An instrument's lid turns on two loose steel pins, 3 mm across and 12 mm long, slid endways into it through slots in the cover that are open below. A part at each end must close the slot, carry the pin and stop it sliding out: 2,000 a year. Measure outwards from the lid's end face and down from the pin's axis. The pin reaches 6 mm out. The slot passes through a 3 mm wall, which stands from about 0.4 to 3.5 mm out at its foot and from 1 to 4.2 mm out at the pin; it is 3.2 mm wide at the pin and slightly wider below. Beyond the wall is free room under the cover's deck, whose underside lies 2 mm above the axis. Two bosses for 2.9 mm screws end 7.5 mm down, 8.9 mm out and 14 mm apart across the pin. Spilt liquid may stand behind a sill at the foot of the slot, on the lid's side, whose top is 14 mm down. A hand leaning on the open lid puts about 20 N on each pin.

The pin has to be supported underneath, blocked at its end and shut off from spills, and one small moulding does all three. In ABS it needs no machining, and one cavity makes both ends because the second is simply turned round.

A plate 8 x 22 x 2.5 mm is screwed under the bosses. From it a 3 mm wide rib rises in the slot to 0.05 mm below the pin. It starts almost at the lid's end face, so it also keeps the lid central. Behind it a post rises 1 mm above the pin's axis, less than 0.3 mm beyond the pin's end.

A tongue hangs 15 mm below the axis, behind the sill and 1 mm lower than its top, so a splash finds only narrow gaps round the tongue. The load is slight: even at the rib's inner end, 4.9 mm from the plate, 20 N bends a rib 8.4 mm deep with under 3 MPa.

The part in FreeCAD (millimetres):

```python
"""Hinge keeper. Screwed under the deck: its rib shuts the hinge slot, carries the pin and keeps the lid in the middle; its post shuts the pin in.

The origin is the middle of the plate's top, 8.9 mm out from the lid's end face and 7.5 mm below the pin's axis; x points outwards, z up.
"""

import math

import FreeCAD as App
import Part
from FreeCAD import Vector

WALL = 3
LID_X = -69.5
LID_W = 107.2
WELL_Z = 89
WELL_W = 108
HINGE, PIN_D, PIN_L = Vector(LID_X, -42, 107.5), 3, 12
LUG_BORE = 3.1
KEEPER, KEEPER_T, KEEPER_X, KEEPER_Z, KEEPER_SCREWS, SILL = (8, 22), 2.5, 62.5, 100, [(0, -7), (0, 7)], 4.5
CORNER_R = 3
TAPER = math.tan(math.radians(1))

under, pin = KEEPER_Z - KEEPER_T, LID_W / 2 + PIN_L / 2 + 0.1

# Plate: two crossed prisms with a quarter cone in each corner
x, y = KEEPER[0] / 2, KEEPER[1] / 2
cx, cy = x - CORNER_R, y - CORNER_R
inset = KEEPER_T * TAPER
across = Part.makePolygon([
    Vector(-x, -cy, -KEEPER_T), Vector(x, -cy, -KEEPER_T),
    Vector(x - inset, -cy, 0), Vector(-x + inset, -cy, 0), Vector(-x, -cy, -KEEPER_T),
])
along = Part.makePolygon([
    Vector(-cx, -y, -KEEPER_T), Vector(-cx, y, -KEEPER_T),
    Vector(-cx, y - inset, 0), Vector(-cx, -y + inset, 0), Vector(-cx, -y, -KEEPER_T),
])
keeper = Part.Face(across).extrude(Vector(0, 2 * cy, 0))
parts = [Part.Face(along).extrude(Vector(2 * cx, 0, 0))]
for px, py, angle in ((cx, cy, 0), (-cx, cy, 90), (-cx, -cy, 180), (cx, -cy, 270)):
    centre = Vector(px, py, -KEEPER_T)
    corner = Part.makeCone(CORNER_R, CORNER_R - inset, KEEPER_T, centre, Vector(0, 0, 1), 90)
    corner.rotate(centre, Vector(0, 0, 1), angle)
    parts.append(corner)
keeper = keeper.multiFuse(parts).removeSplitter()

# Rib and post stand up from the level of the plate's underside, the tongue hangs down from the rib
ribs = []
for start, end, z in ((LID_W / 2, KEEPER_X, HINGE.z - LUG_BORE / 2), (pin, KEEPER_X, HINGE.z + 1), (WELL_W / 2 + 0.5, WELL_W / 2 + WALL, WELL_Z + SILL - 1)):
    length, height = end - start, abs(z - under)
    inset = height * TAPER
    rib = Part.makeWedge(
        0, 0, -PIN_D / 2, -PIN_D / 2 + inset, inset,
        length, height, PIN_D / 2, PIN_D / 2 - inset, length - inset,
    )
    # The wedge narrows along y: turn that to +z or -z
    rib.rotate(Vector(0, 0, 0), Vector(1, 0, 0), 90 if z > under else -90)
    rib.translate(Vector(start - KEEPER_X, 0, -KEEPER_T))
    ribs.append(rib)
keeper = keeper.multiFuse(ribs).removeSplitter()

for px, py in KEEPER_SCREWS:
    keeper = keeper.cut(Part.makeCylinder(1.7, KEEPER_T + 2, Vector(px, py, -KEEPER_T - 1)))

result = keeper
Part.show(result)
```
